- A cover on a quadcopter's camera mount. It guides the camera's lead round a bend and holds it there. Sizes in mm from the belly below the rotor centre: x right, y aft, z down in flight. The craft lies on its back while it is worked on, so top, over, under, higher and lowest are said that way up.
- Pillar: flat top at z = 26, 14.1 × 17.5, centred at (11.5, 16.8), with a pilot for a 1.7 screw at (13.5, 21).
- Lead: three 0.9 cores with a plug already on each end. It arrives from the front at x = 16, z = 28.4, then turns toward the belly ahead of the pillar.
- The camera swings past with its side at x = 1. When it points 45° down, its memory card is drawn out to the right over this cover. The card's lowest edge passes at y = 18.8, z = 32.7, and it slopes away forward at 45°.
- Light handling loads, dry use, 50,000 a year.

The lead already has both plugs, so it can't be threaded through a closed hole. I make a 3.2 mm hole in the front wall and open it to the rim with a 0.7 mm slit. The 0.9 mm cores are pressed through the slit one at a time, and the bundle then sits in the wider hole. The lead's turn toward the belly pulls it to the slit's open end. A 1.7 mm slit would take the whole bundle at once, but it would be 0.8 mm wider than a core and let the lead out again. At 0.7 mm the slit is 0.2 mm narrower than a core, so the cores can't slip back.

The cover is an ABS box, 17.6 × 27.9 mm at its rim, with 1.2 mm walls. It reaches about 7 mm ahead of the pillar inside, which leaves room for the lead to turn. Its left side stays 1.7 mm from the camera.

The card sets the height. The main face is at z = 32, 0.7 mm under the card's edge. A small raised disc lies farther forward, where the card is higher.

One screw in a recessed boss clamps the cover on the pillar's top. The box draws straight from the mould, and a single slide forms hole and slit.

The model, in build123d:

```python
"""Mount head: the cover. The belly is at z = 79 here, so take 79 off z for the brief's heights; x and y are the same."""

import math
from build123d import *

DRAFT = 1
PIN_DRAFT = 0.6
SMALL_CLEAR = 1.9
SMALL_BORE = 3.6
WELL_D = 5.8  # a boss round a counterbore
LUG_T = 1.3
PILLAR_X = 11.5
PILLAR_TOP = 105
HEAD_W, HEAD_FROM, HEAD_TO, HEAD_LOW, HEAD_TOP = 17.6, -0.5, 27.4, 102.5, 111
HEAD_SCREW, HEAD_KNOB, HEAD_LEAD = (13.5, 21), (9, 14), (16, 107.4)
LEAD_HOLE, LEAD_SLIT = 3.2, 0.7  # the lead's 0.9 cores are pressed in one at a time through a slit from the rim
CASE_WALL = 1.2


def slope(degrees):
    return math.tan(math.radians(degrees))


def rod(d, z0, z1):
    return Solid.make_cylinder(d / 2, abs(z1 - z0), Plane((0, 0, min(z0, z1))))


def boss(d, z0, z1, draft=PIN_DRAFT):
    """A drafted boss or bore on the z axis: d across at z0, wider toward z1."""
    return Solid.make_cone(d / 2, d / 2 + abs(z1 - z0) * slope(draft), abs(z1 - z0), Plane((0, 0, z0), z_dir=(0, 0, z1 - z0)))


def level_edges(part, z):
    return [e for e in part.edges() if abs(e.bounding_box().min.Z - z) < 1e-3 and e.bounding_box().size.Z < 1e-3]


def tub(x, y0, y1, width, rim, floor, wall=0, radius=2):
    """A drafted box from its rim to its floor; with a wall, the room in it."""
    way = math.copysign(1, floor - rim)
    with BuildPart() as box:
        with BuildSketch(Plane.XY.offset(rim)):
            with Locations((x, (y0 + y1) / 2)):
                RectangleRounded(width - 2 * wall, y1 - y0 - 2 * wall, radius - wall)
        extrude(amount=floor - rim - way * wall, taper=DRAFT)
        if not wall:
            fillet(level_edges(box.part, floor), 0.7)
    return box.part


def head_box(wall):
    return tub(PILLAR_X, HEAD_FROM, HEAD_TO, HEAD_W, HEAD_LOW, HEAD_TOP, wall)


def head_lead_hole(out=1):
    slit = Solid.make_box(LEAD_SLIT, HEAD_LEAD[1] - HEAD_LOW + 0.5, out + 2, Plane((-LEAD_SLIT / 2, 0, -out)))
    return Pos(HEAD_LEAD[0], HEAD_FROM, HEAD_LEAD[1]) * Rot(X=-90) * rod(LEAD_HOLE, -out, 2).fuse(slit)


with BuildPart() as head:
    add(head_box(0))
    with Locations(HEAD_KNOB):
        add(boss(6.4, HEAD_TOP + 1.2, HEAD_TOP - 0.3, 15))
    add(head_box(CASE_WALL), mode=Mode.SUBTRACT)
    with Locations(HEAD_SCREW):
        add(boss(WELL_D, PILLAR_TOP, HEAD_TOP - 0.8))
        add([boss(SMALL_BORE, PILLAR_TOP + LUG_T, HEAD_TOP + 2), rod(SMALL_CLEAR, PILLAR_TOP, HEAD_TOP)], mode=Mode.SUBTRACT)
    add(head_lead_hole(), mode=Mode.SUBTRACT)

result = head.part
```
